A bellows-sealed gas valve needs its stem, which carries the sealing tip and moves 3 mm. Positions are for the open valve, from the block's end face.

Outside the face, a bush of 5 mm bore guides the stem from 7 to 17 mm. A spring lifts it with up to 30 N through an M5 washer, whose outer face is at 32.5 mm. The knob's pad pushes at 35 mm with up to 300 N.

Inside, a 316L foil bellows, 15 mm across, is welded on at 14 mm depth; air fills it. The tip's 9 mm shoulder bears at 21 mm depth. Its shank is 4.9 mm thick and 4.7 mm long, with a cross hole for a 2 mm pin 2.2 mm from the shoulder. The room round the stem is 18 mm wide, and a 4.6 mm gas port enters from the side at 20 mm depth.

It meets metal-organic vapour at 80 °C and 5 mbar. Yearly need: 40.

The stem separates vapour from the air in the bellows and pushes the tip shut. It is turned in one piece from 316L, which welds to the foil and leaves no joint between shank and foot to leak.

The foot is 15 mm across, like the bellows, and ends in a 0.4 mm lip that melts evenly with the foil. In the 18 mm room it leaves a gap of 1.5 mm. Gas from the port can spread through π × 4.6 × 1.5 = 22 mm², more than the port's own 17 mm².

The tip's pocket is 5 mm deep, 0.3 mm more than the shank, so the thrust goes through the shoulder. Above it 2 mm of solid steel remain.

The 4.95 mm shank slides in the bush. A groove near its end takes a clip that holds the washer. There the core is 4 mm: 300 N / 12.6 mm² = 24 MPa. The whole stem is 56 mm long.

The part in CadQuery (millimetres):

```python
"""Valve stem. The poppet's face is z = 0; the cross hole takes the pin that holds the tip."""

import cadquery as cq

LIP_EDGE = 0.3
WASHER_T = 1  # ISO 7089
VALVE_ROOM = 18
BONNET_SPIGOT = 2.5
WELD_LIP, LIP_RELIEF_D, LIP_RELIEF_W = 0.4, 13.4, 1.1  # the bellows is edge-welded to a thin lip at each end
BONNET_LIP = WELD_LIP + LIP_RELIEF_W
SPRING_FLOOR = 15.5
BUSH_FLANGE_T = 1.5
STEM_D, STEM_END = 4.95, 2.5
BELLOWS_D = 15
BELLOWS_FITTED = 10
SPRING_FITTED = 14.5
CLIP_D, CLIP_T, CLIP_GROOVE, CLIP_GROOVE_W = 9, 0.7, 4, 0.9  # DIN 6799
POPPET_H, POPPET_POCKET, POPPET_DEPTH = 7, 5, 5
TIP_PIN_D, TIP_PIN_Z = 2, 2.2  # ISO 8752
BELLOWS_AT = -BONNET_SPIGOT - BONNET_LIP - BELLOWS_FITTED
POPPET_AT = BELLOWS_AT - POPPET_H
SPRING_AT = SPRING_FLOOR + BUSH_FLANGE_T
CLIP_AT = SPRING_AT + SPRING_FITTED + WASHER_T
STEM_LENGTH = CLIP_AT + STEM_END - POPPET_AT
CLIP_GROOVE_Z = CLIP_AT + CLIP_T - CLIP_GROOVE_W - POPPET_AT


def sleeve(d, bore, height):
    return cq.Workplane("XY").circle(d / 2).circle(bore / 2).extrude(height)


stem = (
    cq.Workplane("XY")
    .circle(BELLOWS_D / 2)
    .extrude(POPPET_H)
    .union(cq.Workplane("XY").circle(STEM_D / 2).extrude(STEM_LENGTH))
    .faces(">Z")
    .edges()
    .chamfer(LIP_EDGE)
    .cut(sleeve(CLIP_D, CLIP_GROOVE, CLIP_GROOVE_W).translate((0, 0, CLIP_GROOVE_Z)))
    .cut(sleeve(VALVE_ROOM, LIP_RELIEF_D, LIP_RELIEF_W).translate((0, 0, POPPET_H - BONNET_LIP)))
    .cut(cq.Workplane("XY").circle(POPPET_POCKET / 2).extrude(POPPET_DEPTH))
    .cut(cq.Workplane("XZ").center(0, TIP_PIN_Z).circle(TIP_PIN_D / 2).extrude(BELLOWS_D, both=True))
)

result = stem
```
